- Closes the opening under the left elevator's servo, flush with the lower skin of a drone's tailplane. It comes off for service.
- Datum: the servo's output axis, at the rib's outboard face; aft and outboard, in mm.
- The opening runs from 18 ahead to 38 aft, and 24 to either side, with 3 mm corners. The skin is 0.8 thick and gently curved.
- Tabs behind the skin take 2.2 mm screws at (−13.5, −19.5) and (33.5, 19.5). Their seats lie 1.7 below the outer surface.
- The servo's rib, 3 thick, reaches the skin's inner face from 3 inboard to 0.
- The servo arm, 28 long, hangs out through the opening, more than 10 outboard, and swings 25° each way.
- A pushrod, 3 thick, runs aft from the arm's end to the elevator, 18 outboard and 28 below the axis.
- Airflow and rain; no other load. 60 a year.

Flush means following the skin's curve, with a thickness that changes on the inside. Sintered PA12 does both without a tool, and paint matches it to the tail.

The cover is 1.7 mm thick, so it rests on the tabs' seats while its outer face lines up with the skin. Where the servo's rib comes through, a groove 3.2 mm wide thins it to the skin's own 0.8 mm; without the groove it would ride up on the rib.

It is 0.6 mm smaller than the opening all round. One corner is cut away, outboard of 10 mm and forward of 17 mm aft. The arm's tip swings about 12 mm either way, plus its own half width, so it stays inside that notch.

Two 2.7 mm holes at opposite corners take the screws. With the airflow as the only load, two are enough. The pushrod passes right under the aft one, so it is unscrewed from the arm and swung down before the cover comes off.

The model, in CadQuery:

```python
"""Left elevator servo cover, in its place in the tailplane.

x runs to the right from the tailplane's middle, y aft from its leading edge, z up.
The brief's datum lies at x = -249, y = 65, z = 0, and outboard is -x.
"""

import math
import cadquery as cq

SIDES = (-1, 1)
PLAY = 0.1  # of a tube, pin or tab in its hole
SEAM = 0.6  # gap round a hatch or cover
SKIN = 0.8
COVER_T = 1.7
PLY = 3
TRAILING = 1
ELEVATOR = (50, 14, 661, 265, (50, 330, 610))
ELEVATOR_X = 2
LINK = 70
SERVO_UP = 8.5
SERVO_EARS = (50, 6.4, 2)
SERVO_TO_ROD = 18
SERVO_HATCH = (-18, 38, 24)
COVER_FIX = 4.5
COVER_SCREW = 2.2
TAIL_CHORD = 185
TAIL_THICK = 25
ELEVATOR_HINGE_Y = TAIL_CHORD - ELEVATOR[0]
SERVO_X = SERVO_TO_ROD - ELEVATOR_X - ELEVATOR[3]
SERVO_Y = ELEVATOR_HINGE_Y - LINK


def foil_point(s, inset=0.0):
    """A point (aft, high) of the section's lower side; s runs from 0 at the nose to 1 at the trailing edge."""
    def at(v):
        body = 5 * TAIL_THICK * (0.2969 * v - 0.126 * v ** 2 - 0.3516 * v ** 4 + 0.2843 * v ** 6 - 0.1036 * v ** 8) + TRAILING / 2 * v * v
        return cq.Vector(TAIL_CHORD * v * v, -body)
    along = (at(s + 1e-4) - at(s - 1e-4)).normalized()
    p = at(s) + cq.Vector(-along.y, along.x) * inset
    return p.x, p.y


def foil_z(y):
    """Height of the section's lower side at y."""
    return foil_point(math.sqrt(y / TAIL_CHORD))[1]


def tail_half(inset=0.0):
    """Lower half of the tailplane around the servo. With an inset it is the room inside."""
    points = [foil_point(k / 20, inset) for k in range(21)]
    return (
        cq.Workplane("YZ", origin=(SERVO_X - 40, 0, 0))
        .spline(points, parameters=list(range(21)))
        .close()
        .extrude(80)
    )


# On the servo's axis: x aft along its case, y outboard along its output
servo = cq.Plane(origin=(SERVO_X, SERVO_Y, 0), xDir=(0, 1, 0), normal=(0, 0, 1))

# Plan of the cover, which is notched for the arm
x0, x1 = SERVO_HATCH[0] + SEAM, SERVO_HATCH[1] - SEAM
high = SERVO_HATCH[2] - SEAM
notch = SERVO_UP + 1.5
plan = (
    cq.Workplane(servo)
    .workplane(offset=-20)
    .polyline([(x0, -high), (x1, -high), (x1, high), (17, high), (17, notch), (x0, notch)])
    .close()
    .extrude(15)
    .edges("|Z")
    .fillet(3 - SEAM)
)

# Lies flush in the skin, and is grooved for the servo's rib
servo_rib = (
    cq.Workplane(servo)
    .center(0, -PLY / 2)
    .box(2 * SERVO_EARS[0], PLY + 2 * PLAY, 60)
)
cover = (
    plan.intersect(tail_half())
    .cut(tail_half(COVER_T))
    .cut(servo_rib.intersect(tail_half(SKIN)))
)

# Screws in two opposite corners, square to the skin
for end, edge in zip(SIDES, SERVO_HATCH):
    x = SERVO_X - end * (SERVO_HATCH[2] - COVER_FIX)
    y = SERVO_Y + edge - end * COVER_FIX
    normal = (0, foil_z(y - 1) - foil_z(y + 1), 2)
    screw = (
        cq.Workplane(cq.Plane(origin=(x, y, foil_z(y)), xDir=(1, 0, 0), normal=normal))
        .circle(COVER_SCREW / 2 + 0.25)
        .extrude(2 * COVER_T, both=True)
    )
    cover = cover.cut(screw)

result = cover
```
